A brush motor lies behind the head beam of a washing robot and needs a roof against spray and knocks, which also has to hold its cooling fan. We make 200 a year.

Use the motor's axis and the inner face of its mounting plate as datums. The motor is 56 mm across and 158 long, and slides 1.5 mm forward or back for belt tension. The beam runs parallel, from 33 to 53 mm ahead of the axis, and its top is 20 mm above it. Two M5 threads can be had in that top, 43 mm ahead, at 30 and 160 mm from the plate.

The fan is 50 × 50 × 10 with M4 inserts on a 40 mm square. A wire guard, 2 mm thick, keeps fingers out of it; it goes on the outside of the cover, under the same four screws. The fan should blow along the motor from its free end. The motor itself is sealed, so air may leave anywhere, and water must be able to run out.

Since water must run out and air must leave, I keep the cover open below. That makes it a simple folding job in 2 mm 5052 sheet: laser-cut, flange bent first, then powder-coated.

The flange lies on the beam's top under the two screws. From there the sheet steps up 12.5 mm, runs back over the motor and turns down behind it. The roof clears the motor by 4.5 mm. The rear wall clears it by 3 mm, and by 1.5 mm when the motor is slid fully back.

At the motor's free end a wall folds down with a 46 mm hole and four 4.5 mm holes for the fan. Its outer face is 180 mm from the mounting plate, so the fan hangs inside with 10 mm of air before the motor's end. The other end stops 15 mm short of the plate and stays open, which gives the air a second way out.

The part in build123d (millimetres):

```python
"""Motor cover. Open below; its end wall carries the fan.

The motor's axis lies at x = -12, z = 0, and the inner face of its mounting plate at y = -550; x points back and z up.
"""

from collections import namedtuple
from build123d import *

CLEAR = {3: 3.4, 4: 4.5, 5: 5.5, 6: 6.6, 10: 10.5}
LEAD_IN = 0.5
SHEET, BEND_R = 2, 2
PROFILE_W = 20
PROFILE_H = 40
BEAM_BACK = 45
MOTOR_AT = 12
BEAM_AT, BEAM_FRONT = BEAM_BACK + PROFILE_W / 2, BEAM_BACK + PROFILE_W
COVER_Y, COVER_TOP, COVER_BACK, COVER_LOW, COVER_SCREW_Y = (-535, -370), 32.5, 19, -16, (-520, -390)
FAN_WALL_LOW, FAN_HOLE, FAN_SPAN = -27, 46, 40
SIDES = (-1, 1)
X, Y, Z = Vector(1, 0, 0), Vector(0, 1, 0), Vector(0, 0, 1)
Bore = namedtuple("Bore", "at along d depth thread thread_depth pitch", defaults=(0, 0, 0))


def grid(width, height, centre=(0, 0)):
    return [(centre[0] + i * width / 2, centre[1] + j * height / 2) for i in SIDES for j in SIDES]


def beside(points, distance, closed=False):
    """The line that runs at a distance to the left of a line of corners."""
    line = [Vector(p) for p in points]
    lefts = [Z.cross(b - a).normalized() for a, b in zip(line, line[1:] + line[:1] if closed else line[1:])]
    pairs = zip([lefts[-1], *lefts], lefts) if closed else zip([lefts[0], *lefts], [*lefts, lefts[-1]])
    return [p + (m + n) * (distance / (1 + m.dot(n))) for p, (m, n) in zip(line, pairs)]


def bent(points, thick=SHEET, radius=BEND_R):
    """Section of bent sheet: the corners follow one face, and the metal lies to their left."""
    near, far = [Vector(p) for p in points], beside(points, thick)
    with BuildSketch() as sketch:
        Polygon(*[(p.X, p.Y) for p in near + far[::-1]], align=None)
        for a, b, c, opposite in zip(near, near[1:], near[2:], far[1:]):
            outer, inner = (b, opposite) if (b - a).cross(c - b).Z > 0 else (opposite, b)
            fillet(sketch.vertices().sort_by_distance(outer)[0], radius + thick)
            fillet(sketch.vertices().sort_by_distance(inner)[0], radius)
    return sketch.sketch


def cut(bores):
    """Cuts holes in the piece that is being built; each starts a little outside its face."""
    tools = []
    for bore in bores:
        start = Plane(Vector(bore.at) - Vector(bore.along) * LEAD_IN, z_dir=bore.along)
        tools.append(Solid.make_cylinder(bore.d / 2, bore.depth + LEAD_IN, start))
        if bore.thread:
            tools.append(Solid.make_cylinder(bore.thread / 2, bore.thread_depth + LEAD_IN, start))
    add(tools, mode=Mode.SUBTRACT)


FAN_SCREWS = grid(FAN_SPAN, FAN_SPAN, (-MOTOR_AT, 0))

riser, turn, top = 1 - BEAM_BACK, BEND_R + SHEET, PROFILE_H / 2
outer, inner = COVER_Y
with BuildPart() as part:
    extrude(Plane.XZ.offset(-outer) * bent([(-BEAM_FRONT, top), (riser, top), (riser, COVER_TOP), (COVER_BACK, COVER_TOP), (COVER_BACK, COVER_LOW)]), inner - turn - outer, dir=Y)
    extrude(Plane.YZ.offset(riser + BEND_R) * bent([(inner - 2 * turn, COVER_TOP), (inner - SHEET, COVER_TOP), (inner - SHEET, FAN_WALL_LOW)]), COVER_BACK - riser - 2 * BEND_R, dir=X)
    cut([Bore((-BEAM_AT, y, top), Z, CLEAR[5], SHEET) for y in COVER_SCREW_Y])
    cut([Bore((-MOTOR_AT, inner, 0), -Y, FAN_HOLE, SHEET), *(Bore((x, inner, z), -Y, CLEAR[4], SHEET) for x, z in FAN_SCREWS)])

result = part.part
```
